Design the lever of one breaker pole. Angles are from the lever's centre line, radii from its pivot.

- Pivot: steel pin, 2.5 mm. The case's faces round it stand 9.9 mm from the lever's mid-width on both sides. On the spring's side a boss round the pin, 6.4 mm across, rises inside the coil to 6.9 mm from mid-width.
- Swing: 61°, from 28° below straight ahead to 33° above. The case stops it at an opening 12 mm high and 12.4 mm wide, whose front face is 5 mm ahead of the pivot. The round seat behind has a radius of 7.45. On both sides of the opening, rounded cheeks stand out in front, to radius 8.
- Link: 1.8 mm wire at radius 4.8, at 65°, entering 3.1 mm from one side; up to 52 N.
- Return spring on the other side: coil 7.9 mm outside, its free leg pushing at radius 5.9, at 174°, 7.6 mm from mid-width.
- A tie bar slides over the outer end: slot 3.4 mm high, bottom at radius 14.45, with a 0.45 mm barb on its lower side at radius 12.5. Width available there: 19.6 mm.
- Live parts behind; flame-retardant.
- 400,000 a year.

A drum on the pin fills the opening at every angle, so nothing live is exposed. It has a radius of 7.3 in the seat of 7.45 and is 12 mm wide in 12.4. Flame-retardant PA6 is tough enough for the stops and slides on steel; it is injection moulded and parted at mid-width.

The neck widens to two corners, which meet the opening's front edges at the ends of the swing and so stop the lever there.

The link's hole is 1.9 mm. Its bearing pressure is 52 / (1.8 x 3.1) = 9 MPa. On the other side a 1.7 mm stud takes the spring's leg.

A solid drum would sink, so both sides are cored to a 1.6 mm web and a 1.4 mm rim, with bosses left round pin, link and stud.

The head is a blade 3.4 mm thick and 19.4 wide, out to radius 14.4. A notch 0.5 mm deep takes the bar's barb.

The part in build123d (millimetres):

```python
"""Handle. The pivot is at X = Y = 0, with the lever's centre line along X. Z starts at the pole's outer face, so mid-width is at Z = 13.5."""

from contextlib import contextmanager
from math import acos, atan2, degrees
from build123d import *

PITCH = 27
HEIGHT = 80.5
FRONT = 66.5
MID = HEIGHT / 2
DRAFT = 0.5
PAD = 3.6
RIVETS = [(9, MID - 19), (9, 70), (62.8, MID - 18.8), (62.8, MID + 18.8)]
RIVET_BOSS = 5.4
HANDLE = Vector(61.5, 31.25)
OFF, SWING, DRUM_R, DRUM_W, CHEEK_R, OPENING = -28, 61, 7.3, 12, 8, 6
HANDLE_HEAD_W, HANDLE_TIP, HANDLE_T, HUB_D, PIN_D = 19.4, 14.4, 3.4, 6.4, 2.5
SNAP_R = 12.5
SPRING_ARBOR = 6.6
CRANK_R = 4.8
CRANK_ON = 98
LINK_D = 1.8
STUD_D = 1.7
RETURN_SPRING = dict(wire=0.5, radius=3.7, pitch=0.6, angle=1225, legs=(10.5, 5.2))


def turned(point, angle):
    return Vector(point).rotate(Axis.Z, angle)


def bearing(vector):
    return degrees(atan2(vector.Y, vector.X))


def leg_against(post, d, wire, radius, **_):
    """How far a torsion spring is turned when its first leg bears on a post."""
    return bearing(post) + degrees(acos((radius + (wire + d) / 2 - 0.02) / post.length))


def crank_at(handle):
    return HANDLE + turned((CRANK_R, 0), CRANK_ON - SWING + handle)


CRANK_OPEN = crank_at(0)
HANDLE_SPRING_AT = leg_against(Vector(RIVETS[2]) - HANDLE, RIVET_BOSS, **RETURN_SPRING)
HANDLE_POST = turned((RETURN_SPRING["radius"] + (RETURN_SPRING["wire"] + STUD_D) / 2, 3.5), HANDLE_SPRING_AT + RETURN_SPRING["angle"])


@contextmanager
def layer(root, tip, mode=Mode.ADD, draft=None):
    """A sketch, extruded from Z = root to Z = tip. Walls over 3 high get draft: a rib narrows toward its tip, a pocket widens."""
    with BuildSketch(Plane.XY.offset(root), mode=Mode.PRIVATE) as sketch:
        yield
    way = Vector(0, 0, tip - root)
    angle = DRAFT * (way.length > 3.01) if draft is None else draft
    solids = [Solid.extrude(face, way) for face in sketch.sketch.faces()]
    if angle:
        neutral, angle = Plane((0, 0, root), z_dir=way), -angle if mode == Mode.SUBTRACT else angle
        solids = [s.draft([f for f in s.faces() if abs(f.normal_at().Z) < 0.5], neutral, angle) for s in solids]
    add(solids, mode=mode)


def outline(corners, mode=Mode.ADD):
    """A polygon; a third number rounds that corner."""
    face = Face(Wire.make_polygon([corner[:2] for corner in corners]))
    for x, y, *radius in corners:
        if radius and radius[0]:
            face = face.fillet_2d(radius[0], [face.vertices().sort_by_distance((x, y))[0]])
    add(face if face.normal_at().Z > 0 else -face, mode=mode)


def discs(d, *centres, mode=Mode.ADD):
    with Locations(*centres):
        Circle(d / 2, mode=mode)


def bar(a, b, width, mode=Mode.ADD):
    a, b = Vector(a), Vector(b)
    with Locations((a + b) / 2):
        SlotCenterToCenter((b - a).length, width, rotation=bearing(b - a), mode=mode)


middle, crank, post = PITCH / 2, turned(CRANK_OPEN - HANDLE, -OFF), turned(HANDLE_POST, -OFF)
high, low = (turned((FRONT - HANDLE.X - 0.05, side * (OPENING + 0.06)), -angle) for side, angle in [(1, OFF + SWING), (-1, OFF)])  # these meet the opening's edges
neck = [(4, high.Y), (high.X, high.Y), (9.5, HANDLE_T / 2), (10, HANDLE_T / 2), (10, -HANDLE_T / 2), (9.5, -HANDLE_T / 2), (low.X, low.Y), (4, low.Y)]
with BuildPart() as handle:
    for side in (-1, 1):
        with layer(middle, middle + side * DRUM_W / 2):
            Circle(DRUM_R)
            outline(neck)
        with layer(middle, middle + side * HANDLE_HEAD_W / 2):
            outline([(CHEEK_R + 0.4, HANDLE_T / 2), (CHEEK_R + 0.4, -HANDLE_T / 2), (SNAP_R - 1.6, -HANDLE_T / 2), (SNAP_R - 0.3, 0.5 - HANDLE_T / 2),
                     (SNAP_R + 0.05, 0.5 - HANDLE_T / 2), (SNAP_R + 0.05, -HANDLE_T / 2), (HANDLE_TIP, -HANDLE_T / 2, 0.8), (HANDLE_TIP, HANDLE_T / 2, 0.8)])
        with layer(middle + side * 0.8, middle + side * (DRUM_W / 2 + 0.1), Mode.SUBTRACT):  # corings
            Circle(DRUM_R - 1.4)
            bar((0, 0), crank * 2, 4, Mode.SUBTRACT)
            bar((0, 0), post * 2, 2, Mode.SUBTRACT)
            Circle(HUB_D / 2, mode=Mode.SUBTRACT)
        with layer(middle + side * DRUM_W / 2, PITCH - PAD - 0.2 if side > 0 else SPRING_ARBOR + 0.2):
            Circle(HUB_D / 2 - 0.1)
    with layer(middle - DRUM_W / 2, PAD + 0.3):  # bears on the return spring
        discs(STUD_D, post)
    with layer(middle + 2, PITCH, Mode.SUBTRACT):
        discs(LINK_D + 0.1, crank)
    for tip in (0, PITCH):
        with layer(middle, tip, Mode.SUBTRACT):
            Circle(PIN_D / 2 + 0.08)

result = handle.part
```
